Under the rear of a delivery robot's lid hangs a U-shaped striker, which the latch grips; this plate ties it to the lid. The striker's middle is the datum. Its two M5 stainless legs stand 34 mm apart across the robot, and their height must be adjustable. The lid has two M5 threads on the same line, 70 mm apart, and over each leg an 11 mm hole with room for a nut and the leg's end. When the lid shuts, a sponge under the plate must cover a collar round the latch's slot, 32 mm long and 51 mm wide outside, whose middle lies 5 mm behind the datum. The latch may pull with 270 N. Rain reaches it whenever the lid is open, and 80 a year are wanted.

The legs pull between the lid's screws, so the plate is a short beam. Each leg brings 135 N at 18 mm from its screw, and 2,430 / 61 = 40 MPa in a 3 mm plate, at the section through a leg's hole. That is low, which keeps the striker's height true.

I choose stainless 304, laser-cut, because the plate gets wet and is clamped to the stainless legs. Aluminium would be strong enough, but it would corrode at those contacts.

The collar decides the length. Its far edge is 5 + 16 = 21 mm behind the striker, and a plate 46 mm long, centred on the striker, reaches 23. The width is 90 mm, enough for the outer screws.

All four holes are 5.5 mm and lie in one row. The inner two take the striker's legs, with a nut above and below to set the height; the outer two take the lid's screws, so the whole unit comes off from below.

The part in build123d (millimetres):

```python
"""Striker plate. Comes off the open lid with its striker, whose height the nuts then set."""

from build123d import *

SIDES = (-1, 1)  # left, right
CORNERS = [(end, side) for end in (-1, 1) for side in SIDES]
CLEAR = {3: 3.4, 4: 4.5, 5: 5.5, 6: 6.6, 8: 9}  # ISO 273 medium
PLATE = 3
STRIKER_W = 34
STRIKER_PLATE = (46, 90)
STRIKER_HOLES = 70


def pattern(length, width):
    return sorted({(i * length / 2, k * width / 2) for i, k in CORNERS})


def circles(diameter, points):
    with BuildSketch() as sketch:
        with Locations(*points):
            Circle(diameter / 2)
    return sketch.sketch


with BuildPart() as plate:
    with BuildSketch():
        RectangleRounded(*STRIKER_PLATE, 4)
        add(circles(CLEAR[5], pattern(0, STRIKER_W) + pattern(0, STRIKER_HOLES)), mode=Mode.SUBTRACT)
    extrude(amount=PLATE)

result = plate.part
```
